A gas fitting passes through the thin end wall of an instrument box. This part lies inside the wall, holds the fitting and passes its loads on. The datum is the fitting's axis where it meets the wall's inner face.

- The wall is 1.5 mm steel with a 35 mm round window and three 4.5 mm holes, equally spaced on a 45 mm circle. M4 × 6 screws with 0.8 mm washers enter from outside.
- The fitting comes from outside. Its hexagon, 20.6 mm across flats, seats in the plane of the wall's inner face. Behind it is a 16.5 mm pilot, 2.5 mm long, with two flats 14.6 mm apart, then a 14.3 mm thread.
- A nut, 19 mm across flats, clamps the fitting from inside and needs room for a spanner.
- The fitting must not turn while a pipe nut is tightened on it.
- The pipe may push 200 N sideways, 31.5 mm outside the datum.
- Indoors; 600 a year.

Thin sheet cannot hold a fitting against 200 × 31.5 = 6.3 N·m, so a thicker plate spreads that moment to three screws. It is 304 stainless, laser cut, drilled, tapped and tumbled. It has no paint to creep under the clamped hexagon.

The opening is a 17.3 mm circle with two flats 14.9 mm apart. The fitting's flats have 0.15 mm of play on each side, so it turns only about 2° before they bear. The thread passes freely.

The plate is 4 mm thick, which gives M4 one diameter of thread. The screws reach 6 − 0.8 − 1.5 = 3.7 mm into it and end below the inner face, where the spanner swings. Even if one section through the opening and a screw hole took the whole moment, it would bear 6,300 / 95 mm³ = 66 MPa.

With a diameter of 57 mm the plate overlaps the window by 11 mm all round and leaves 4 mm of metal outside the threads.

The model, in build123d:

```python
"""Port plate. Its screws end below its inner face, which leaves that free for the jam nut's spanner.
The inner face lies on z = 0; the face against the wall, with the datum, is at z = 4."""

from math import cos, radians, sin
from build123d import *

PORT_PCD = 45
PLATE_D, PLATE_T = 57, 4
HEX_TURN = 45
KEYHOLE_D = 17.3
KEYHOLE_AF = 14.9


def three(pcd, turn):
    return [(pcd / 2 * cos(radians(turn + a)), pcd / 2 * sin(radians(turn + a))) for a in (0, 120, 240)]


def plate_blank(bore, across=PLATE_D):
    with BuildSketch() as opening:
        Circle(bore / 2)
        Rectangle(PLATE_D, across, rotation=HEX_TURN, mode=Mode.INTERSECT)
    with BuildSketch() as blank:
        Circle(PLATE_D / 2)
        add(opening.sketch, mode=Mode.SUBTRACT)
    return blank.sketch


blank = plate_blank(KEYHOLE_D, KEYHOLE_AF)

with BuildPart() as plate:
    extrude(blank, PLATE_T)
    with Locations(three(PORT_PCD, 0)):
        Hole(4 / 2)

result = plate.part
```
